Two cables leave an electronics housing on a drone's arm through a slot in its cast wall. Seal them against spray and hose water.

Datum is the middle of the slot's open foot, on the wall's outer face. The slot is 14 mm wide at the foot and narrows evenly to 10.9 mm at its top, 30 mm up. The wall is 3 mm thick at the foot and 4 mm at the top, growing equally on both faces. A cover with a foam gasket later closes the foot from below.

One cable bundle is 5 mm thick, the other 3 mm. Both already have plugs on their ends, which are far too big to thread through a hole of that size.

The fitter works from below and has only hands and a knife. Expect farm chemicals, 0 to 45 °C and constant vibration. 60,000 are needed each year.

The slot's open foot lets the seal slide in from below with its cables already in place, so I make a wedge-shaped EPDM plug that follows the slot's taper. The fitter slits it to each bore and lays the cables in; the slot then squeezes the slits shut.

The neck is 0.6 mm larger than the slot on each side and at the top, so the fit tightens over the last part of the push. At the foot it ends level with the wall, where the cover's gasket presses on it.

A flange on either side keeps the plug from being pulled through: the outer one overlaps by 2 mm, the inner by 1.5 mm. They stand 4 mm apart, which fits the wall at its thick upper end.

The bores are 5 and 3 mm, at 21 and 10 mm above the foot. That leaves 7 mm of rubber between them and over 3 mm beside the larger. They taper slightly so that the mould's pins draw out.

CAD program (CadQuery, mm):

```python
"""Lead seal. The origin is the brief's datum; y runs up the slot and z points out of the wall."""

from math import radians, tan
import cadquery as cq

CORE_DRAFT = 0.55
LEAD_WAY, LEAD_WAY_DRAFT, LEAD_BORES = (14, 30), 3, [(21, 5), (10, 3)]        # the slot's width at its foot and its height, the lean of its sides, and each cable's height and bore


def cone(d, z0, z1, draft, at):
    """A cored hole that narrows by the draft from z0 down to z1."""
    depth = z0 - z1
    return cq.Solid.makeCone(d / 2, d / 2 - depth * tan(radians(draft)), depth, cq.Vector(*at, z0), cq.Vector(0, 0, -1))


skin = 0

width, height = LEAD_WAY
top = width / 2 - height * tan(radians(LEAD_WAY_DRAFT))

rubber = cq.Workplane("XY")
for more, z, thick in ((2, 2, 1.5), (0.6, 0.5, 4), (1.5, -3.5, 1.2)):
    rubber = rubber.union(
        cq.Workplane("XY", origin=(0, 0, z - thick))
        .polyline([(-width / 2 - more, 0), (width / 2 + more, 0), (top + more, height + more), (-top - more, height + more)])
        .close()
        .extrude(thick)
    )
for y, d in LEAD_BORES:
    rubber = rubber.cut(cq.Workplane(obj=cone(d, 2, skin - 4.7, CORE_DRAFT, (0, y))))

result = rubber
```
